Four of these hold the roof of a small racing drone over its electronics, which makes 8,000 a year.

Take the lower end as datum. It stands in a round seat 5.2 mm across, on a metal plate with a 3.2 mm hole. An M3 screw comes up through that hole and enters by 5.1 mm. At 30 mm height lies the underside of a 1.5 mm roof plate, held by an M3 screw that enters by 4.5 mm from above.

Each screw pulls with 830 N. The height must hold within 0.02 mm, because the roof also clamps other upright parts. A crash adds up to 25 N on the roof. The screws are undone for repairs, outdoors and often in the damp, and every gram flies.

The tightest place is the end face. With a 0.2 mm outer chamfer and a 0.3 mm thread lead-in, contact runs from 3.6 to 4.6 mm diameter, or 6.4 mm². The screw's 830 N gives 130 MPa there, and aluminium 6061-T6 yields at 275 MPa, so steel would only add weight.

A 5 mm drawn bar fits the seat as it comes. It is cut and faced to 30 mm in a collet, drilled, tapped at both ends, tumbled and anodised against the damp.

The M3 threads are 7 mm deep at each end, which leaves about 2 mm beyond the longer screw. Between them the 2.5 mm bore runs right through: the drill works to the middle from each end, and the open core saves 0.2 g. The finished post weighs about 1.1 g. Both ends are alike, so it can't be fitted upside down. It has no flats, so it may turn with a tight screw.

The model, in build123d:

```python
"""Post."""

from build123d import *

THREAD, PITCH = 3, 0.5
LEAD_IN = 0.3  # at the mouth of each thread
POST_D, POST_H, POST_EDGE = 5, 30, 0.2
POST_THREAD_DEPTH = 7  # at each end of a bore that runs right through

core = (THREAD - PITCH) / 2
with BuildPart() as post:
    Cylinder(POST_D / 2, POST_H, align=(Align.CENTER, Align.CENTER, Align.MIN))
    chamfer(post.edges().filter_by(GeomType.CIRCLE), POST_EDGE)
    with BuildSketch(Plane.XZ):  # the bore, tapped at each end
        with BuildLine():
            Polyline((0, 0), (THREAD / 2 + LEAD_IN, 0), (THREAD / 2, LEAD_IN), (THREAD / 2, POST_THREAD_DEPTH),
                     (core, POST_THREAD_DEPTH), (core, POST_H / 2), (0, POST_H / 2), close=True)
        make_face()
        mirror(about=Plane.XZ.offset(-POST_H / 2))
    revolve(axis=Axis.Z, mode=Mode.SUBTRACT)

result = post.part
```
